One end of a folding charcoal grill stands on this piece. Datum: the floor's underside, above the pivot; x outboard, y across.

- Pivot seat: a channel under the floor, 4.8 mm wide and deep, 46 mm long, centred on the datum. Its crown is 48 mm long; the leg's bends ride over the crown's ends, which hold the leg folded.
- A detent plate at x = 13.6 to 14.4 has noses out to |y| = 27.7, 6.3 mm below the floor. The leg must snap over them to lock open.
- The ground is 56 mm below the floor. Ground contact must reach at least |y| = 33, so that the grill stands on a 10° slope, and must suit uneven ground.
- Load: 36 N, at worst all on one side. It must not fold the leg.
- Folded, it stays within 25 mm below the floor and 130 mm inboard. Open, within 60 mm outboard.
- Damp storage; no tools.
- 60,000 a year.

A single run of 4.5 mm stainless 430 wire, bent on a CNC bender, makes pivot, stop and feet. It sits in the 4.8 mm seat with 0.3 mm of play.

From the pivot two arms run 19 mm outboard against the floor; they are the stop. The loop then drops 22° past upright, so the feet stand 40 mm outboard of the pivot and load presses the arms harder onto the floor. The arms lie at |y| = 29, where their inner faces catch behind the noses.

The loop widens downward to about 61 mm each side. Its middle rises in an arch, which leaves two flat feet from about |y| = 32 to 52, well past the 33 mm needed.

The program draws the leg as it sits in its seat. The bender gives each toe 1° more, so that the leg pinches the crown's ends and stays folded.

With 36 N at the outer end of one foot, the 35 mm lever gives 1,250 N·mm on 8.9 mm³, or 140 MPa. Wire of 4 mm would reach 199 MPa, close to yield.

The part in CadQuery (millimetres):

```python
"""Leg. The origin is on the pivot's axis, 2.25 mm below the floor's underside."""

from math import cos, radians, sin, tan
import cadquery as cq

FLOOR_Z = 56  # underside
LEG_D, LEG_R, LEG_LEAN = 4.5, 7, 22
TOE_Y = 65
HIP_Y = 29
ARCH_Y, ARCH_SLOPE, ARCH_R = 29, 42, 24
ARM = 19  # lies against the floor and is the leg's stop
STUB_GAP = 24  # between the two ends of the wire
PIVOT_Z = FLOOR_Z - LEG_D / 2
LEG_H = (PIVOT_Z - LEG_D / 2) / cos(radians(LEG_LEAN))


def mirrored(half):
    return half + [(x, -y, *rest) for x, y, *rest in reversed(half)]


def on_leg(y, down, radius):
    """A corner in the leaning plane of a leg."""
    return ARM + down * sin(radians(LEG_LEAN)), y, -down * cos(radians(LEG_LEAN)), radius


def rounded_path(path):
    """A wire through the corners (x, y, z, radius), each rounded to its radius."""
    points = [cq.Vector(*p[:3]) for p in path]
    edges = []
    start = points[0]
    for before, corner, after, (*_, radius) in zip(points, points[1:], points[2:], path[1:]):
        u = (before - corner).normalized()
        v = (after - corner).normalized()
        half_angle = u.getAngle(v) / 2
        setback = radius / tan(half_angle)
        arc_start = corner + u * setback
        arc_mid = corner + (u + v).normalized() * (radius / sin(half_angle) - radius)
        arc_end = corner + v * setback
        edges.append(cq.Edge.makeLine(start, arc_start))
        edges.append(cq.Edge.makeThreePointArc(arc_start, arc_mid, arc_end))
        start = arc_end
    edges.append(cq.Edge.makeLine(start, points[-1]))
    return cq.Wire.assembleEdges(edges)


LEG_HALF = [(0, STUB_GAP / 2, 0, 0), (0, HIP_Y, 0, LEG_R), on_leg(HIP_Y, 0, LEG_R), on_leg(TOE_Y, LEG_H, LEG_R), on_leg(ARCH_Y, LEG_H, LEG_R)]
LEG_PATH = [*LEG_HALF, on_leg(0, LEG_H - ARCH_Y * tan(radians(ARCH_SLOPE)), ARCH_R), *mirrored(LEG_HALF)[len(LEG_HALF):]]

centre = rounded_path(LEG_PATH)

result = (
    cq.Workplane("ZX", origin=(0, STUB_GAP / 2, 0))
    .circle(LEG_D / 2)
    .sweep(centre)
)
```
